Inside a car charging connector, five metal sockets must stay put when the plug is pushed home with up to 100 N. This part closes the back of the insulating nose behind them.

Datum: the seat plane on two posts at (0, ±16.5), bored for 2.9 mm screws, inside a 50 mm round room. Three power sockets lie at (−16, 0), (0, 0) and (16, 0), two signal sockets at (±8, 11.2). Their crimp barrels, 5.6 and 3.0 mm across, pass through to the rear.

Each socket has a shoulder, 8.0 or 4.5 mm across, 1.8 mm in front of the plane. Round it sits an O-ring in a bore of 12.0 or 7.7 mm, which flares at 20° over its last 1.6 mm. The ring must stay out of the flare. Sockets need 0.25 mm of play sideways to find the car's pins. We make 30,000 connectors a year.

Five sockets push back and two screws hold, so this is a plate in bending. With 100 N in the middle of a 33 mm span the moment is 825 N·mm. Across the three power holes about 31 mm of width remains, 3 mm thick, which gives 18 MPa. Glass-filled PA6 carries that easily, and the flame-retardant grade suits live parts.

On the front, each hole has a boss 1.6 mm high with 20° sides that fills the flare. It keeps the O-ring in the straight bore and stops the socket's shoulder after 0.2 mm. The holes are 0.5 mm wider than the barrels, which leaves the sockets their play.

The plate is 49.6 mm across and drops into the room. It has no undercuts, so a plain two-part mould makes it.

The model, in FreeCAD:

```python
"""Retainer."""

import math
import FreeCAD as App
import Part
from FreeCAD import Vector

POLES = {"N": (16, 0), "PE": (0, 0), "L": (-16, 0)}  # L1 lies on the side of PP, N on that of CP
PILOTS = {"PP": (-8, 11.2), "CP": (8, 11.2)}
POWER = dict(collar=11.5, barrel=5.6)
SIGNAL = dict(collar=7.2, barrel=3)
SOCKETS = {"N": POWER, "PE": POWER, "L": POWER, "PP": SIGNAL, "CP": SIGNAL}
PLACES = POLES | PILOTS
FLOAT = 0.25
SPIGOT_R = 27
LEAD_IN, LEAD_IN_ANGLE = 1.6, 20  # at each chamber's mouth, which is wider than its O-ring (ISO 3601-2)
RETAINER_T = 3
RETAINER_SCREWS = [(0, -16.5), (0, 16.5)]


def tan(degrees):
    return math.tan(math.radians(degrees))


def post(d, root, tip, draft, at=(0, 0)):
    """A round boss or hole along Z, d across at its tip and wider toward its root."""
    length = abs(tip - root)
    return Part.makeCone(d / 2 + length * tan(draft), d / 2, length,
                         Vector(at[0], at[1], root), Vector(0, 0, tip - root))


plate = post(2 * (SPIGOT_R - 2.2), 0, -RETAINER_T, 1)
collars, holes = [], []
for net, at in PLACES.items():
    collars.append(post(SOCKETS[net]["collar"], 0, LEAD_IN, LEAD_IN_ANGLE, at))  # keeps the O-ring past the lead-in
    holes.append(post(SOCKETS[net]["barrel"] + 2 * FLOAT, LEAD_IN, -RETAINER_T, 1, at))
for at in RETAINER_SCREWS:
    holes.append(post(3.2, 0, -RETAINER_T, 1, at))

result = plate.fuse(collars).cut(holes).removeSplitter()
Part.show(result)
```
